The robot backs onto its dock with this panel. Datum: drive axle and centreline; x rearward, z from the floor.

It fills a 200 mm gap between two side shells, from z 217 to a trim at z 584. Its face continues theirs: R900 in plan, x 114 near the foot, 92 at the top.

It carries:
- z 540: push button, 16 mm thread
- z 445: contact block, 43 × 43 mm, screws 62 mm apart
- z 314 and 262: water couplings, M22

A 14 mm drain hose comes out at the foot, at y 80. The space behind needs cooling air.

Behind stands a steel post, rear face at x 55, with M4 threads at y ±45, z 392 and 560. Below, a steel band has its face at x 79 and M4 threads at y ±44, z 204.

Docking can push with 380 N. Splash water. 1,000 a year.

A 3 mm plastic skin can't take 380 N in its middle, so the push has to go past it. Four deep screw wells run from the face to the steel post and stand on it; the lower two take about 130 N each, in compression. They taper, so they leave the mould cleanly.

The face is curved and leans by about 3.5°, while contacts, couplings and button need flat ground square to the dock. Each gets a flat seat, sunk by about 6 mm. The two coupling holes measure 22.4 mm: at 22.0 mm they would leave an M22 thread, which may measure 21.97 mm, only 0.03 mm, and moulding scatter and paint take up more than that.

ABS, injection moulded and drawn rearward, forms wells, seats and openings in one piece, and takes paint. Lips at both sides reach 8 mm behind the shells and hide the joint. Two feet at the bottom reach down to the steel band.

Nine slots of 44 × 4 mm let cooling air through, and an open slot in the lower edge passes the drain hose, so the panel comes off without pulling the hose out.

The model, in CadQuery:

```python
"""Rear panel. Carries the on-off button and the dock's contacts and water ports, and hands the dock's push to the column."""

import math
from functools import cache
import cadquery as cq

WALL = 3
SEAM = 0.6
LIP_IN, LIP_OUT = 5.8, 3.3  # joggled lips, measured in from the skin
FOOT_Z = 217
CREASE_Z = 226
TOP_Z = 660
FOOT_PLAN = [(-28, 107, 135), (-254, 107, 135), (-254, -107, 135), (-28, -107, 135)]
TOP_PLAN = [(-18, 108, 98), (-226, 108, 98), (-226, -108, 98), (-18, -108, 98)]
BODY_BOWS = (900, 900, 900, 900)
PANEL_HALF = 100
TRIM_X = -348
TRIM_Z = 494
TRIM_SLOPE = 11.6
CONTACT_Z, FILL_Z, DRAIN_Z = 445, 314, 262  # dock faces
PORT_HOLE = 22.4  # clears the couplings' M22 thread after moulding and paint
POWER_Z = 540  # on-off button
PANEL_WELLS = [(s * 45, z) for z in (392, 560) for s in (-1, 1)]  # screws that tie the rear panel to its column
STOP_HOLE = 16.2
HOSE_Y = 80
SKIRT_TOP = 192
MID_X = -126
WAIST_X = 205
WAIST_SCREW_Z = 204
PANEL_FEET = 44
COLUMN_X = 178
X = cq.Vector(1, 0, 0)
Z = cq.Vector(0, 0, 1)
FAR = 900


def span(x=(-FAR, FAR), y=(-FAR, FAR), z=(-FAR, FAR)):
    """The room between pairs of planes."""
    size = [high - low for low, high in (x, y, z)]
    return cq.Workplane("XY").box(*size, centered=False).translate((x[0], y[0], z[0]))


def plan(corners, bows, z=0, inset=0):
    """Corner arcs joined by tangent bows."""
    runs = []
    for (ax, ay, ar), (bx, by, br), bow in zip(corners, corners[1:] + corners[:1], bows):
        a, b = cq.Vector(ax, ay, z), cq.Vector(bx, by, z)
        d, way = (b - a).Length, (b - a).normalized()
        along = ((bow - ar) ** 2 - (bow - br) ** 2 + d * d) / (2 * d)
        centre = a + way * along + Z.cross(way) * math.sqrt((bow - ar) ** 2 - along ** 2)
        start, end = (a - centre).normalized(), (b - centre).normalized()
        runs.append([centre + v * (bow - inset) for v in (start, (start + end).normalized(), end)])
    edges = []
    for before, run, (x, y, r) in zip(runs[-1:] + runs, runs, corners):
        centre = cq.Vector(x, y, z)
        middle = centre + (before[2] + run[0] - centre * 2).normalized() * (r - inset)
        edges += [cq.Edge.makeThreePointArc(before[2], middle, run[0]), cq.Edge.makeThreePointArc(*run)]
    return cq.Wire.assembleEdges(edges)


def between(low, high, share):
    return [tuple(u + (v - u) * share for u, v in zip(a, b)) for a, b in zip(low, high)]


def body_plan(z):
    return between(FOOT_PLAN, TOP_PLAN, (z - FOOT_Z) / (TOP_Z - FOOT_Z))


@cache
def hull(inset=0):
    """The leaning body, tucked in under the crease at its foot."""
    sections = [plan(body_plan(z), BODY_BOWS, z, inset + tuck) for z, tuck in ((CREASE_Z - 66, 22), (CREASE_Z, 0), (TOP_Z + 60, 0))]
    return cq.Workplane(obj=cq.Solid.makeLoft(sections, True))


def skin_x(z):
    """Where the rear of the body lies, on its centre line."""
    (x, corner_y, r), bow = body_plan(z)[0], BODY_BOWS[1]
    return x + bow - math.sqrt((bow - r) ** 2 - corner_y ** 2)


def under_trim(rise):
    """All that lies under the sloping line of the trim, moved up by rise."""
    return span(z=(-FAR, 0)).rotate((0, 0, 0), (0, 1, 0), -TRIM_SLOPE).translate((TRIM_X, 0, TRIM_Z + rise))


def waist_foot(across, width):
    """A ledge and a tab that reach from a cover's lower edge to the waist band."""
    return (
        cq.Workplane("XZ", origin=(MID_X + WAIST_X, across, 0))
        .polyline([(0, SKIRT_TOP + 3), (WALL, SKIRT_TOP + 3), (WALL, FOOT_Z - 1.2), (70, FOOT_Z - 0.2), (70, FOOT_Z + 3.2), (0, FOOT_Z + 2.2)])
        .close()
        .extrude(width / 2, both=True)
        .intersect(hull(WALL / 2))
    )


def panel_zone(half, low, high):
    return span((MID_X + 150, FAR), (-half, half), (low, high))


def rear_seat(z, width, high, depth):
    """A flat seat, sunk into the rear panel."""
    outline = cq.Sketch().rect(width + 2 * depth, high + 2 * depth).vertices().fillet(8 + depth)
    return cq.Workplane("YZ", origin=(rear_seat_x(z) - depth, 0, z)).placeSketch(outline).extrude(20, taper=-8)


REAR_SEATS = [(CONTACT_Z, 84, 60), (FILL_Z, 40, 36), (DRAIN_Z, 40, 36), (POWER_Z, 32, 32)]


def rear_seat_x(z):
    return round(skin_x(z)) - 6


def panel_well(y, z, grow):
    """A screw's well; its floor stands on the rear column."""
    at = cq.Vector(MID_X + COLUMN_X + 2 * WALL - grow, y, z)
    return cq.Workplane(obj=cq.Solid.makeCone((8.6 + 1.5 * grow) / 2, (10 + 1.5 * grow) / 2, 60, at, X))


panel = hull().intersect(under_trim(-SEAM / 2).intersect(panel_zone(PANEL_HALF - SEAM / 2, FOOT_Z, FAR)))
panel = panel.union(hull(LIP_OUT).intersect(under_trim(-SEAM / 2).intersect(panel_zone(PANEL_HALF + 8, CREASE_Z + 8, FAR))))
panel = panel.cut(hull(WALL).intersect(panel_zone(PANEL_HALF - SEAM / 2 - WALL, 200, FAR)))
panel = panel.cut(hull(LIP_IN))

for z, width, high in REAR_SEATS:
    panel = panel.union(rear_seat(z, width, high, WALL).intersect(hull(WALL / 2)))
    panel = panel.cut(rear_seat(z, width, high, 0))
for y, z in PANEL_WELLS:
    panel = panel.union(panel_well(y, z, WALL).intersect(hull(WALL / 2)))
    panel = panel.cut(panel_well(y, z, 0))
panel = panel.cut(
    cq.Workplane("YZ", origin=(MID_X + COLUMN_X, 0, 0)).pushPoints(PANEL_WELLS).circle(4.5 / 2).extrude(3 * WALL)
)

contact_window = cq.Workplane("YZ", origin=(70, 0, CONTACT_Z)).rect(44, 44).extrude(60).edges("|X").fillet(5)
openings = (
    cq.Workplane("YZ", origin=(70, 0, 0))
    .pushPoints([(-31, CONTACT_Z), (31, CONTACT_Z)])
    .circle(4.5 / 2)
    .pushPoints([(0, FILL_Z), (0, DRAIN_Z)])
    .circle(PORT_HOLE / 2)
    .pushPoints([(0, POWER_Z)])
    .circle(STOP_HOLE / 2)
    .pushPoints([(HOSE_Y, FOOT_Z)])  # drain hose
    .slot2D(50, 18, 90)
    .pushPoints([(-62, 305 + 10 * i) for i in range(-4, 5)])  # cooling air
    .slot2D(44, 4)
    .extrude(60)
)
panel = panel.cut(contact_window).cut(openings)

for s in (-1, 1):
    panel = panel.union(waist_foot(s * PANEL_FEET, 20))
panel = panel.cut(
    cq.Workplane("YZ", origin=(MID_X + WAIST_X - 1, 0, 0))
    .pushPoints([(s * PANEL_FEET, WAIST_SCREW_Z) for s in (-1, 1)])
    .circle(4.5 / 2)
    .extrude(5)
)

result = panel
```
